Design the shaft for an oil-immersed motor: 1.3 N m rated, 1.7 N m peak, 1,350 rpm in both directions. It carries a bought cage rotor of 950 g with a plain 12 mm bore, 100 mm long, and drives a pump gear through a 6.2 mm hexagonal hole.

Measure from the pump-side face of the front bearing, positive toward the rotor. The front 608 bearing (8 mm bore, 7 mm wide) lies from 0 to 7 mm, the rotor core from 20 to 120 mm, and the rear 608 from 131.5 to 138.5 mm. The gear ends at -1.5 mm and its hole runs on 17.8 mm from there. The gear has its own bearings and must not be pushed along its axis. Yearly quantity is 2,500.

I let the rotor hold by friction alone, with no key to cut or balance. Its seat is ground to 12.03 mm, 0.03 mm tight. Over 100 mm that is too much to press cold, so the rotor is heated and shrunk on, and the bearings follow once it has cooled.

The shaft is turned from C45 and is 147.5 mm long. Each bearing seat is 8.008 mm and ends at a shoulder, 124.5 mm apart, so the bearings locate themselves. The rotor seat tapers at both ends to lead the core on.

At the pump end a 6 mm hexagon is milled, 8.4 mm long. It reaches 7.5 mm into the gear, with 0.2 mm of play to float, and its shoulder stays 0.9 mm off so that it can't push the gear. Peak torque gives roughly 16 x 1,700 / (π x 6³) = 40 MPa there, which plain C45 carries.

CAD program (CadQuery, mm):

```python
"""Rotor shaft. z = 0 is its pump end and z runs toward the rotor; the brief's zero, the front bearing's pump-side face, lies at z = 9."""

import math
import cadquery as cq

LINER_TO = 130
BLOCK_PAD = 42
PUMP_X = LINER_TO + BLOCK_PAD
PUMP_T = 18
DRIVE_HEX = 6
SHIELD_FLOOR = 6
SHIELD_SEAT = 26
STACK = 100
BEARING_BORE = 8
BEARING_W = 7
WAVE = 1.5
SHIELD_X = PUMP_X + PUMP_T
STATOR_X = SHIELD_X + SHIELD_SEAT
MOTOR_END = STATOR_X + STACK + SHIELD_SEAT
ROTOR_SHAFT_X, HEX_L = SHIELD_X - 3, 8.4  # the hexagon's shoulder stays 0.9 off the gear
FRONT_SHOULDER = SHIELD_X + SHIELD_FLOOR + BEARING_W - ROTOR_SHAFT_X
REAR_SHOULDER = MOTOR_END - SHIELD_FLOOR - WAVE - BEARING_W - ROTOR_SHAFT_X
ROTOR_SHAFT_L, ROTOR_SEAT, JOURNAL = REAR_SHOULDER + BEARING_W, 12, BEARING_BORE + 0.008
ROTOR_SHAFT_OUTSIDE = [(5.4, 0), (7.4, 1), (7.4, FRONT_SHOULDER - BEARING_W - 0.6), (JOURNAL, FRONT_SHOULDER - BEARING_W), (JOURNAL, FRONT_SHOULDER), (11, FRONT_SHOULDER),
                       (ROTOR_SEAT + 0.03, FRONT_SHOULDER + 1.5), (ROTOR_SEAT + 0.03, REAR_SHOULDER - 1.5), (11, REAR_SHOULDER), (JOURNAL, REAR_SHOULDER),
                       (JOURNAL, ROTOR_SHAFT_L - 0.5), (BEARING_BORE - 1, ROTOR_SHAFT_L)]

shaft = (
    cq.Workplane("XZ")
    .polyline([(0, 0), *[(d / 2, z) for d, z in ROTOR_SHAFT_OUTSIDE], (0, ROTOR_SHAFT_L)])
    .close()
    .revolve(360, (0, 0), (0, 1))
)
around_hexagon = (
    cq.Workplane("XY")
    .circle(ROTOR_SEAT / 2)
    .polygon(6, 2 * DRIVE_HEX / math.sqrt(3))
    .extrude(HEX_L)
)

result = shaft.cut(around_hexagon)
```
